We need the upright of the feet that carry a painting robot's rail. Take the floor under the middle of the foot as datum, with x along the rail and y across it. Below is a sole plate, 120 mm in x by 480 in y, with its top at 20 mm and a 22 mm drain hole in the middle. Above is a cap plate, 184 by 220 mm, with its underside at 279 mm.

Four M12 screws go up into the cap from below at x ±72, y ±60, and need room for their 18 mm heads and a key. Levelling screws M16 stand in the sole at x 0, y ±155; once the rail is level, the sole is grouted underneath.

The arm reaches out across the rail. At worst one foot takes 8 kN m about x and 16 kN downward, shocks included. The foot stands on a damp floor behind a spray booth. We build 600 a year.

The load is mostly bending about x, so I want depth in y. A standard box tube of 100 x 200 x 6 mm in S355, with the 200 mm side in y, has a section modulus of about 170,000 mm³ with its rounded corners. The 8 kN m then gives 47 MPa and the 16 kN another 5, far below yield. A standard section needs only two saw cuts.

The length is the gap between the plates, 279 - 20 = 259 mm, cut square so that both ends bear before welding. At 100 mm wide the tube leaves a 10 mm ledge on the 120 mm sole for the weld. Its sides at x ±50 stand 13 mm clear of the M12 heads, and its ends at y ±100 stay well inside the levelling screws. The drain hole opens into the hollow, but grout would shut it from below: leave a channel in the grout from the hole to the sole's edge, so that water can't collect there. The tube has no holes of its own and is painted once the foot is welded.

The model, in CadQuery:

```python
"""Foot tube."""

import cadquery as cq

RECESS_Z = (297, 805)
PANEL_T = 2
FOOT_SOLE_T = 20
FOOT_CAP_T = 16
FOOT_TOP = RECESS_Z[0] - PANEL_T - FOOT_CAP_T
SIZE = (100, 200)
WALL = 6
R = 12
SPAN = (FOOT_SOLE_T, FOOT_TOP)

section = cq.Sketch().rect(*SIZE).vertices().fillet(R).reset()
bore = cq.Sketch().rect(*(size - 2 * WALL for size in SIZE)).vertices().fillet(R - WALL).reset()

tube = (
    cq.Workplane("XY", origin=(0, 0, SPAN[0]))
    .placeSketch(section)
    .extrude(SPAN[1] - SPAN[0])
    .cut(cq.Workplane("XY", origin=(0, 0, SPAN[0])).placeSketch(bore).extrude(SPAN[1] - SPAN[0]))
)

result = tube
```
